Needed: 400 a year of the outer plate that screens the hot end of a motor on a robot's elbow.

All sizes are from the motor's axis, x rearward, z up.
- The motor's body is eight-sided, 176 mm across flats. Its plugs reach x = 110. Its end, 100 mm across, stops 7 mm behind the seat plane.
- A thin wall will be welded round the back of this part and must clear the plugs.
- The seat is a cast post, x = −150 to −124, z = 26 to 90, with M6 threads at (−134, 42) and (−134, 74).
- Another cover begins at z = 158.
- Room air must reach the motor, but no finger: ISO 13857 allows round openings up to 8 mm if the hazard lies at least 5 mm behind.
- A hand may push with 50 N anywhere.

A flat plate with an ear to the post keeps this to one laser-cut blank of DC01. It is tumbled, then coated once the wall is welded on.

The main field is 236 mm square with its corners cut off by 35 mm, following the motor's eight sides. Its edge lies 8 mm beyond the plugs, which leaves room for the wall. The ear runs forward to x = −146 and has two 6.6 mm holes.

Thickness follows from the push. With 50 N at the far edge, 242 mm from the post, the ear bends where it leaves the seat. It is 97 mm wide there, but the post backs only the 63 mm from z = 26 to 89: 50 × 242 / (63 × 3.04² / 6) = 125 MPa, under the 140 MPa at which the softest DC01 yields. In 1.5 mm sheet it would be over 500 MPa, and the ear would stay bent.

For air there are 81 round holes of 8 mm, nine by nine at 18 mm pitch, over the motor's end. That is the largest size allowed with the motor 7 mm behind.

The model, in build123d:

```python
"""Elbow guard face. x and z are from the motor's axis; the seat plane lies at y = -186.96, with the motor on its +y side."""

import math
from build123d import *

THICK = 3.04
CLEAR = {3: 3.4, 4: 4.5, 5: 5.5, 6: 6.6, 8: 9, 10: 11, 12: 13.5, 16: 17.5, 20: 22}
NEAR = (0, -1, 0)


def spot(x, y, z, way):
    """A place whose z points the given way: out of the face that a hole enters or a screw bears on."""
    return Plane((x, y, z), x_dir=(0, 1, 0) if way[0] else (1, 0, 0), z_dir=way).location


def lifted(spots, z):
    return [s * Pos(0, 0, z) for s in spots]


def across(y):
    """The plane through y that the side views are drawn in: sketch x is x, sketch y is z, its normal points to the near side."""
    return Plane((0, y, 0), x_dir=(1, 0, 0), z_dir=NEAR)


def turn_at(a, b, c):
    """The directions into and out of corner b, and the angle by which the line turns left there."""
    u, v = (Vector(*b[:2]) - Vector(*a[:2])).normalized(), (Vector(*c[:2]) - Vector(*b[:2])).normalized()
    return u, v, math.atan2(u.cross(v).Z, u.dot(v))


def outline(*corners):
    """A flat face through corners (x, y) or (x, y, radius)."""
    runs = []
    for a, b, c in zip([corners[-1], *corners], corners, [*corners[1:], corners[0]]):
        point, r = Vector(*b[:2]), b[2] if len(b) > 2 else 0
        u, v, turn = turn_at(a, b, c)
        leg = r * math.tan(abs(turn) / 2)
        runs.append((point - u * leg, point + (v - u).normalized() * (r / math.cos(turn / 2) - r), point + v * leg) if r else (point,))
    edges = []
    for run, following in zip(runs, runs[1:] + runs[:1]):
        edges += [Edge.make_three_point_arc(*run)] * 1 if len(run) > 1 else []
        edges += [Edge.make_line(run[-1], following[0])] if (following[0] - run[-1]).length > 1e-6 else []
    face = Face(Wire(edges))
    return face if face.normal_at().Z > 0 else -face


def turned(*profile):
    """A solid about z through (diameter, z)."""
    return Solid.revolve(Face(Wire.make_polygon([(d / 2, 0, z) for d, z in profile])), 360, Axis.Z)


def rod(d, z0, z1):
    return turned((0, z0), (d, z0), (d, z1), (0, z1))


def sheet(plane, face, thickness):
    extrude(plane * face, thickness, dir=plane.z_dir)


def pierced(spots, d, depth=15):
    """Holes that the laser cuts."""
    add([s * rod(d, -depth, 1) for s in spots], mode=Mode.SUBTRACT)


def vented(face, middle, columns, rows, pitch, d):
    holes = [Pos(middle[0] + (i - (columns - 1) / 2) * pitch, middle[1] + (k - (rows - 1) / 2) * pitch, 0) * Wire.make_circle(d / 2) for i in range(columns) for k in range(rows)]
    return Face(face.outer_wire(), holes)


ELBOW_GUARD_Y = -190
ELBOW_GUARD = [(-118, -83, 14), (-83, -118, 14), (83, -118, 14), (118, -83, 14), (118, 83, 14), (83, 118, 14), (-83, 118, 14)]
ELBOW_TAB = [(-112, 89, 3), (-146, 89, 6), (-146, 38, 10), (-118, -20, 10)]
ELBOW_GUARD_SCREWS = [spot(-134, ELBOW_GUARD_Y + THICK, z, NEAR) for z in (42, 74)]
ELBOW_VENTS = ((0, 0), 9, 9, 18, 8)
y = ELBOW_GUARD_Y
corners = ELBOW_GUARD + ELBOW_TAB
vents = ELBOW_VENTS
screws = ELBOW_GUARD_SCREWS

with BuildPart() as face:
    sheet(across(y + THICK), vented(outline(*corners), *vents), THICK)
    pierced(lifted(screws, THICK), CLEAR[6])

result = face.part
```
